Behind the suction slot of a robot vacuum cleaner, something must stop crumbs from passing under and hold them where the air can lift them. The slot is 72 mm wide. Just behind it the nozzle has a groove, 70.4 mm long and 1.1 mm wide, that opens downward 5 mm above the floor and has its roof 7.7 mm above it. The part is fixed in there. The robot drives at 0.22 m/s over hard floors that must not be scratched, and over rug edges 8 mm high, and its wheels have only a few newtons of push to spare. We need 100,000 a year.

A stiff blade would catch on the first rug, so this is a strip of 1 mm EPDM rubber, die cut from sheet and glued into the groove. It needs no mould.

It is 70 × 7.3 mm. With its top edge against the groove's roof it ends 0.4 mm above the floor: low enough to hold crumbs back, yet without constant drag on a flat floor.

The free part is 4.6 mm long. For rubber of about 5 MPa stiffness, 1 N spread along the edge bends it by 4.6³/(3 × 5 × 70/12) = 1.1 mm, so it gives way easily at first and springs back. A rug edge must fold it nearly flat, though. A quarter turn spread over the whole free part takes 5 × 70/12 × 1.57²/(2 × 4.6) = 7.8 N mm of work, and twice that if only half of it bends. The tip moves back by 2 × 4.6/3.14 = 2.9 mm in the first case and by 2.3 + 2 × 2.3/3.14 = 3.8 mm in the second, which makes 2.7 to 4.2 N on average. That may be all the push that the wheels have to spare, so a run over an 8 mm rug edge must still show that the robot gets across. If it sticks, 0.8 mm sheet halves the force.

CAD program (FreeCAD, mm):

```python
"""Scraper, lying flat and centred on the origin: x runs along the slot, +y is up in the robot, z is the thickness.

FLOOR_Z is the height of the chassis's underside above the floor that the robot drives on.
"""

import FreeCAD as App
import Part
from FreeCAD import Vector

FLOOR_Z = 9.5
INTAKE = (72.0, 10.6)

NOZZLE_T = 1.8
SCRAPER = (INTAKE[0] - 2, FLOOR_Z - NOZZLE_T - 0.4, 1.0)

scraper = Part.makeBox(*SCRAPER, Vector(-SCRAPER[0] / 2, -SCRAPER[1] / 2, 0))
corners = [e for e in scraper.Edges if e.BoundBox.ZLength > SCRAPER[2] / 2]
scraper = scraper.makeFillet(0.5, corners)

result = scraper
Part.show(result)
```
